- Job: carry a drone's battery above its electronics.
- Datum: the tray's centre, top face; x to the aircraft's left, y aft.
- Battery: 1.4 kg, 72 x 135 mm, centred. Two 20 mm straps pass round it and the tray at y = ±25.
- Posts: four M3 at (±44, ±64).
- Battery socket: raised above the tray at (57, 46.5), with a body of 15 x 32 mm. The leads under it pass down through the tray; its two M2.5 screws, 42 mm apart along y, are held by the tray. The leads are already wired when the tray goes in.
- Fan behind: 40 mm wide, its face at y = 73.
- Cooling air has to rise past the battery.
- Goes in through an opening 162 mm square with 35 mm corner radii.
- Load: 33 N down at full thrust, 29 N sideways in a hard landing.
- 120 a year.

Everything here lies in one plane, so the tray is a flat plate routed from 2 mm phenolic laminate, which also insulates under the pack. It measures 134 x 146 mm with 8 mm corners, and passes the opening's round corners with 4 mm to spare.

Along the 128 mm between the posts, 33 N spread out bends it by 33 × 128 / 8 = 528 N mm. The windows leave 54 mm of width at the middle, so the stress is about 15 MPa, which the laminate bears.

The rest is cut away for a purpose. A window along each side lets air up past the pack. The one under the pack is covered by it, and only lets air reach its underside. A notch in the rear edge stands 3 mm off the fan. Four slots of 25 x 4 mm, close to the pack's sides, take the straps.

The socket's cut-out is open to the left edge, so the tray slides in past leads that are already soldered. No cable is tied to it, and with the socket unscrewed it lifts off freely.

The part in CadQuery (millimetres):

```python
"""Battery tray. Carries the battery. No lead is tied to it: the leads of the battery's socket slide out of an open notch, and the tray lifts off the electronics. The origin is the centre of its underside; its top face, the datum, is at z = 2"""

import cadquery as cq

PLATE_T = 2
PRESS_NUT_HOLE = 4.2
POST_XY = (44, 64)
TRAY = (134, 146)
TRAY_R = 8
TRAY_WINDOWS = [(0, 0, 52, 22), (-54, 0, 14, 90), (54, -16, 14, 58), (0, 77, 56, 14)]  # the first lets air reach the pack's underside, the next two let it up past the pack; the last clears the fan
BATTERY = (72, 135, 66)
STRAP_Y, STRAP_W, STRAP_T = 25, 20, 1.2
PLUG_AT = (57, 46.5)
PLUG_BODY = (15, 32)
PLUG_SCREWS = 42


def corners(width, length):
    return [(i * width / 2, j * length / 2) for j in (-1, 1) for i in (-1, 1)]


def rounded_plate(width, length, radius):
    return (
        cq.Workplane("XY")
        .box(width, length, PLATE_T, centered=(True, True, False))
        .edges("|Z")
        .fillet(radius)
    )


POSTS = corners(2 * POST_XY[0], 2 * POST_XY[1])
PLUG_HOLES = [(PLUG_AT[0], PLUG_AT[1] + k * PLUG_SCREWS / 2) for k in (-1, 1)]

tray = rounded_plate(*TRAY, TRAY_R)
for x, y, w, h in TRAY_WINDOWS:
    tray = tray.cut(rounded_plate(w, h, 6).translate((x, y, 0)))

plug_notch = rounded_plate(2 * PLUG_BODY[0] + 0.4, PLUG_BODY[1] + 0.4, 2)
tray = tray.cut(plug_notch.translate((PLUG_AT[0] + PLUG_BODY[0] / 2, PLUG_AT[1], 0)))

result = (
    tray.faces(">Z")
    .workplane(origin=(0, 0, PLATE_T))
    .rarray(BATTERY[0] + STRAP_T, 2 * STRAP_Y, 2, 2)
    .slot2D(STRAP_W + 1 + 4, 4, 90)
    .cutBlind(-PLATE_T)
    .pushPoints(POSTS)
    .hole(3.8)
    .pushPoints(PLUG_HOLES)
    .hole(PRESS_NUT_HOLE)
)
```
